To set the fixed line of a measuring eyepiece, a fine screw pushes a slide against springs of up to 13 N. Along the screw's line, from the optical axis, the slide's end stands at 20 mm and has to move 2.5 mm either way; the nut is an M4 x 0.5 thread in a neck that runs from 26.5 to 51 mm. The neck is itself screwed into the box's wall by an M8 x 0.5 thread, with this screw already in it. A knob with a 3 mm bore, 8 mm deep, goes on outside and is held by a set screw 4 mm from its mouth. The screw must not come out in either direction; 400 a year are wanted.

Both ends of travel can be had from the screw itself. Its head's underside lies at 24 mm and the knob's shoulder at 53.5 mm, each 2.5 mm from an end of the neck. So the head stops it on the way out and the knob on the way in.

The head is 5.5 mm across. It overlaps the neck's end by 0.75 mm all round and still passes the wall's M8 x 0.5 hole along with the neck. Its nose is tapered to a flat of 2.4 mm, which pushes the slide.

All of the 29.5 mm between the stops enters the nut at one end of the travel or the other. A full thread can't be cut right up to the head: two or three turns of run-out there would jam in the neck and cost 1 to 1.5 mm of the 2.5 mm outward. So the thread ends in a groove under the head, 1.2 mm wide and 3.2 mm across, which is below the thread's 3.39 mm core and leaves 28.3 mm of thread. Beyond it a 2.97 mm seat, 7.5 mm long, takes the knob.

It is turned from 42CrMo4 and blackened; steel wears well in a brass nut, and the screw is turned for every measurement.

The part in build123d (millimetres):

```python
"""Zero screw."""

from build123d import *

BOX_W = 67
ZERO_SPAN = (-20, 25)
ZERO_TRAVEL = 2.5
FILAR_SCREW = 4
FILAR_HEAD = 5.5
FILAR_RELIEF = (1.2, 3.2)  # width and diameter of the groove that ends the thread under the head
ZERO_NECK_END = 51
NECK_STEM = 7
KNOB_SEAT = 3


def outline(points):
    """A sketch through corners (u, v), or (u, v, radius) where they are rounded."""
    with BuildSketch() as sketch:
        Polygon(*[p[:2] for p in points], align=None)
        for u, v, radius in (p for p in points if len(p) > 2 and p[2]):
            fillet(sketch.vertices().sort_by_distance((u, v, 0))[0], radius)
    return sketch.sketch


def turned(profile):
    """Adds a profile of (r, z) corners, revolved about z."""
    revolve(Plane.XZ * outline(profile), Axis.Z)


ZERO_HEAD = BOX_W / 2 - NECK_STEM - ZERO_TRAVEL
ZERO_KNOB_X = ZERO_NECK_END + ZERO_TRAVEL
ZERO_BORE_END = ZERO_KNOB_X + 8


def filar_screw(tip, head, shoulder, end):
    """M4x0.5; its head pushes a slide and stops the screw on its way out"""
    r, seat, (width, d) = FILAR_SCREW / 2, KNOB_SEAT / 2 - 0.015, FILAR_RELIEF
    turned([(0, tip), (1.2, tip), (FILAR_HEAD / 2, tip + 0.5), (FILAR_HEAD / 2, head), (d / 2, head), (d / 2, head + width), (r, head + width), (r, shoulder), (seat, shoulder), (seat, end - 0.3), (seat - 0.3, end), (0, end)])


with BuildPart() as part:
    filar_screw(-ZERO_SPAN[0], ZERO_HEAD, ZERO_KNOB_X, ZERO_BORE_END - 0.5)

result = part.part
```
